A robot vacuum's roller alternates bristles with soft wipers that flick fine dust off hard floors. This is the wiper; each roller has two.

- Datum: roller axis, and the core's end from which the wiper is pushed in.
- Core: 23 mm outside. The slot is 5.2 mm wide from radius 8.1 to 9.9, with a neck 2.2 mm wide to the surface, and 135.5 mm long up to a stop. An end cap, glued to the core, closes it once the wiper is in.
- Floor: about 18.6 mm from the axis. The bristles reach 20 mm and should touch first.
- Chamber wall: radius 21.5.
- Two fixed guard bars, 2 mm wide, cross the wiper's path at 42.5 and 92.5 mm from the end, from radius 13.5 outward.
- 1,100 rpm, grit, damp.
- 120,000 a year, replaceable with the roller.

A wiper has to bend at every turn and shrug off grit and damp, which suits EPDM. An extruded strip would need its gaps cut afterwards; moulding forms them at once.

The foot is 5 × 1.6 mm and slides into the slot with 0.1 mm of play all round. At 1,100 rpm the strip of about 4.5 g pulls outward with less than 1 N, so the foot holds it without glue, and the end cap keeps it from sliding out.

The blade is 2 mm thick, just free in the neck, and reaches radius 19.7. It overlaps the floor by about 1.1 mm, a little less than the bristles, and clears the chamber by 1.8 mm.

At each guard bar a 5 mm gap goes down to the core's surface. That leaves 1.5 mm on both sides for end play. The length of 135.1 mm fits the slot with 0.4 mm to spare.

The model, in CadQuery:

```python
"""Roller blade, the wiper. The roller's axis is the x axis and the blade points to +z; the core's end from which it is pushed in lies at x = -70.5."""

import math
import cadquery as cq

ROLLER_R = 20
CORE_R = 11.5
CORE_X = (-70.5, 67.5)
BARS_X = (-28, 22)

SLOT_W = 5.2
SLOT_R = (8.1, 9.9)
KEY_L = 2.5
ROW_X, ROW_T = (CORE_X[0] + 0.2, CORE_X[1] - KEY_L - 0.2), 2


def brush_row(radius, gaps):
    play = 0.1
    foot_y = SLOT_W / 2 - play
    foot_z0, foot_z1 = SLOT_R[0] + play, SLOT_R[1] - play
    row_y = ROW_T / 2
    edge_z = math.sqrt(radius**2 - row_y**2)

    row = (
        cq.Workplane("YZ", origin=(ROW_X[0], 0, 0))  # sketch in (y, z), level x
        .moveTo(-foot_y, foot_z0)
        .lineTo(foot_y, foot_z0)
        .lineTo(foot_y, foot_z1)
        .lineTo(row_y, foot_z1)
        .lineTo(row_y, edge_z)
        .threePointArc((0, radius), (-row_y, edge_z))
        .lineTo(-row_y, foot_z1)
        .lineTo(-foot_y, foot_z1)
        .close()
        .extrude(ROW_X[1] - ROW_X[0])
    )
    for x, w in gaps:
        gap = cq.Workplane("XY", origin=(x, 0, CORE_R)).rect(w, 18).extrude(ROLLER_R - CORE_R)
        row = row.cut(gap)
    return row


BAR_GAPS = [(x, 5) for x in BARS_X]


def make_roller_blade():
    return brush_row(ROLLER_R - 0.3, BAR_GAPS)


result = make_roller_blade()
```
